We need 4,000 a year of the cylinder body that joins a sprue gripper's jaw head to the picker's wrist. Measured back from the middle of its front face, it guides a piston with an 18 mm seal, the piston's air face travelling from 41 to 26 mm, and takes an 18.9 mm plug, 8.5 mm long, at the mouth; two M5 screws, 15.75 mm either side of the axis, hold the jaw head, two M6 wrist screws enter the rear on the same lines, an M5 bracket screw enters one side 13.2 mm from the wrist, and an M5 nipple brings air that mustn't slam the piston. A 5.6 x 10 x 36 mm switch slides along the other side under a strap clamp at 33 to 48 mm, whose M4 screw lies at 44.4 mm and 7.55 mm above the axis; the body sees 10 bar and must stay within 85 x 50 x 25 mm and be light.

The body is milled from 6061-T6 bar, honed in the bore and anodised. A central rib 22 mm wide leaves 2 mm beside the 18 mm bore, so 10 bar gives 1 x 9 / 2 = 4.5 MPa.

A recess on each side, 10 mm wide and 59 mm long, takes out about 54 g in all. It also makes room for the switch and the M5 heads. Those lie in line with the M6 holes, so a 4 mm key reaches them from the rear before the nipple, switch, bracket screw and wrist are fitted; afterwards these block its way.

The bore is blind, which saves a rear cover and its seal. It ends at 41 mm, 1.4 mm short of the clamp screw's thread. A 0.8 mm hole in its floor meets the side port and throttles the air. A 30 degree cone behind the plug's seat leads the seal into the bore.

The rib's top edges are bevelled by 5.6 mm, except from 34.5 to 50.5 mm on the switch side, where the clamp's heel needs a full wall.

CAD program (build123d, mm):

```python
"""Block body."""

from math import radians, tan
from build123d import *

EDGE = 0.3                      # broken edges and lead-ins
M4, M5, M6 = 4, 5, 6
PITCH = {M4: 0.7, M5: 0.8, M6: 1.0}
CLEAR = {M4: 4.5, M5: 5.5}
BLOCK_SCREW_X = 15.75           # also the two M6 holes for the picker's wrist, through which a 4 mm key reaches the screws
BLOCK_BORE, BLOCK_STROKE = 18, 15
ROUND_BORE = 16
PISTON_L = {BLOCK_BORE: 17.5, ROUND_BORE: 12}
BODY_L, BODY_W, BODY_T = 73, 42, 22
FRONT_FLANGE, REAR_FLANGE, BODY_FLOOR, RECESS_R = 5, 9, 5, 2.2
RIB_W, RIB_CHAMFER, BOSS = 22, 5.6, (34.5, 50.5)
PORT_Y, SIDE_HOLE_Y = 45.5, 59.8
BORE_DEPTH, CUSHION_D, CUSHION_DEPTH = 41, 10, 0.6          # the bore ends clear of the clamp screw's thread
PORT_THREAD, PORT_DRILL = 5.5, 13.5
FEED_D = 0.8                                                # a fixed choke keeps the piston from slamming onto its stops
SIDE_THREAD, SIDE_DRILL = 8, 10.5
PLUG_D = 19
PLUG_FLOAT = 0.3
BORE_LEAD_ANGLE = 30
SWITCH_H = 10
CLAMP_PLAY = 0.1
CLAMP_SCREW_Y = 44.4
BLOCK_HOME = BORE_DEPTH
PLUG_L = BLOCK_HOME - PISTON_L[BLOCK_BORE] - BLOCK_STROKE
PLUG_DEPTH = PLUG_L - EDGE + PLUG_FLOAT
SWITCH_TOP = BODY_FLOOR - BODY_T / 2 + SWITCH_H
CLAMP_ROOF = SWITCH_TOP + CLAMP_PLAY
CLAMP_SCREW_Z = (CLAMP_ROOF + BODY_T / 2) / 2               # amid the clamp's metal above the switch


def half_section(*points):
    """A face through (radius, z) points, to be revolved about z."""
    return Face(Wire.make_polygon([(r, 0, z) for r, z in points]))


def tapped_hole(d, thread, drill, pitch=None, point=140):
    """The room of a blind tapped hole that runs from z = 0 downward."""
    core = (d - (pitch or PITCH[d])) / 2
    outline = half_section((0, 0), (d / 2 + EDGE, 0), (d / 2, -EDGE), (d / 2, -thread), (core, -thread), (core, -drill),
                           (0, -drill - core / tan(radians(point / 2))))
    return Solid.revolve(outline, 360, Axis.Z)


def rib_bevels(side):
    """From and to of each stretch of the rib's bevel; on the right the clamp's boss interrupts it."""
    first, last = FRONT_FLANGE, BODY_L - REAR_FLANGE
    return [(first, last)] if side < 0 else [(first, BOSS[0]), (BOSS[1], last)]


top, wall = BODY_T / 2, RIB_W / 2
with BuildPart() as part:
    with BuildSketch(Plane.YZ) as side_view:
        Rectangle(BODY_L, BODY_T, align=(Align.MIN, Align.CENTER))
        chamfer(side_view.vertices(), EDGE)
    extrude(amount=BODY_W / 2, both=True)
    # A recess on each side leaves the rib, the floor and the two flanges
    for side in (-1, 1):
        with BuildSketch(Plane.YZ.offset(side * wall)):
            with Locations((FRONT_FLANGE, BODY_FLOOR - top)):
                RectangleRounded(BODY_L - FRONT_FLANGE - REAR_FLANGE, BODY_T, RECESS_R, align=Align.MIN)
        extrude(amount=side * BODY_W, mode=Mode.SUBTRACT)
        for start, end in rib_bevels(side):
            with BuildSketch(Plane.XZ.offset(-start)):
                with Locations((side * wall, top)):
                    RegularPolygon(RIB_CHAMFER, 4)
            extrude(amount=start - end, mode=Mode.SUBTRACT)
    chamfer(part.edges().group_by(Axis.X)[0] + part.edges().group_by(Axis.X)[-1], EDGE)
    # Cylinder bore with the plug's seat and the seal's lead-in
    with BuildSketch():
        seat, bore = PLUG_D / 2, BLOCK_BORE / 2
        Polygon((0, 0), (seat + EDGE, 0), (seat, EDGE), (seat, PLUG_DEPTH), (bore, PLUG_DEPTH + (seat - bore) / tan(radians(BORE_LEAD_ANGLE))), (bore, BORE_DEPTH),
                (CUSHION_D / 2, BORE_DEPTH), (CUSHION_D / 2, BORE_DEPTH + CUSHION_DEPTH), (0, BORE_DEPTH + CUSHION_DEPTH), align=None)
    revolve(axis=Axis.Y, mode=Mode.SUBTRACT)
    with BuildSketch(Plane.XZ.offset(-BORE_DEPTH)):
        Circle(FEED_D / 2)
    extrude(amount=BORE_DEPTH - PORT_Y, mode=Mode.SUBTRACT)
    # M5 air port, blind M5 fixing hole, M4 for the switch clamp
    with Locations(Pos(-wall, PORT_Y, 0) * Rot(0, -90, 0)):
        add(tapped_hole(M5, PORT_THREAD, PORT_DRILL), mode=Mode.SUBTRACT)
    with Locations(Pos(-wall, SIDE_HOLE_Y, 0) * Rot(0, -90, 0)):
        add(tapped_hole(M5, SIDE_THREAD, SIDE_DRILL), mode=Mode.SUBTRACT)
    with Locations(Pos(wall, CLAMP_SCREW_Y, CLAMP_SCREW_Z) * Rot(0, 90, 0)):
        add(tapped_hole(M4, SIDE_THREAD, SIDE_DRILL), mode=Mode.SUBTRACT)
    # Flange holes
    with Locations(Plane.XZ), Locations((-BLOCK_SCREW_X, 0), (BLOCK_SCREW_X, 0)):
        Hole(CLEAR[M5] / 2, FRONT_FLANGE)
    with Locations(Pos(0, BODY_L, 0) * Rot(-90, 0, 0)), Locations((-BLOCK_SCREW_X, 0), (BLOCK_SCREW_X, 0)):
        CounterSinkHole(M6 / 2, M6 / 2 + EDGE, REAR_FLANGE, 90)

result = part.part
```
